Each robot has two spring cylinders that help to hold its arm up, and we need the barrel: 4,000 a year.

Measure from the upper end, where a cast steel head with a flat round face of 203 mm closes it for good. Inside, a piston with a plastic guide band of 190.5 mm outer diameter moves as the arm leans, its lower face between 39 and 263 mm. It presses springs of 180 mm diameter against a bottom disc. That disc is 191.9 mm in diameter and 25 mm thick, with its inner face at 484 mm. It must go in from below and come out again when springs are changed.

The springs push with up to 7.7 kN. The robot's arm passes 128 mm from the barrel's axis. The band wears quickly on a rough or uneven bore.

Stock steel tube of 203.2 mm matches the head's face. With a 6.35 mm wall its bore would be 190.5 mm, but such tube can be off by more than the 0.3 mm left for honing, and the bore might not clean up. So I take a 9.53 mm wall, with a bore of about 184 mm. I saw it to 528 mm. S355 welds well, and the head goes on with a butt seam.

Welding pulls a bore out of round, so boring and honing come after it. The tube is bored to 190.5 mm right up to the head, and honing opens it to 190.8 mm, 0.3 more than the guide band.

The lower 44 mm are bored to 192 mm. The disc slides in there and stops against the step, with its inner face at 484 mm. A circlip in a groove of 197 mm, 4.15 wide, holds it against the springs and lets it out again. Even with the piston up against the head the springs push the disc with about 1.3 kN, so a press must hold it whenever the circlip goes in or comes out, and then let the springs out slowly. Almost 15 mm of tube remain beyond the groove.

The wall is thinnest at the groove, 3.1 mm. The springs pull there with 7.7 kN on about 1,950 mm², only 4 MPa.

The model, in FreeCAD:

```python
"""Balancer tube. z points up from the centre of the head's eye, 104 mm above the tube's upper end."""

import FreeCAD as App
import Part
from FreeCAD import Vector

BALANCER_R = 101.6
BALANCER_TOP = -104
BALANCER_END = -632
BOTTOM_D = 192
BOTTOM_Z = -588
BOTTOM_T = 25
CIRCLIP_D = 197
CIRCLIP_SLOT = 4.15
HONED_BORE = 190.8
lead = 1

end = Vector(0, 0, BALANCER_END)
length = BALANCER_TOP - BALANCER_END
tube = Part.makeCylinder(BALANCER_R, length, end)
tube = tube.cut(Part.makeCylinder(HONED_BORE / 2, length, end))

bore = Part.makeCylinder(BOTTOM_D / 2, BOTTOM_Z - BALANCER_END, end)
mouth = Part.makeCone(BOTTOM_D / 2 + lead, BOTTOM_D / 2, lead, end)
groove = Part.makeCylinder(CIRCLIP_D / 2, CIRCLIP_SLOT, Vector(0, 0, BOTTOM_Z - BOTTOM_T - CIRCLIP_SLOT))
for cutter in (bore, mouth, groove):
    tube = tube.cut(cutter)

result = tube
Part.show(result)
```
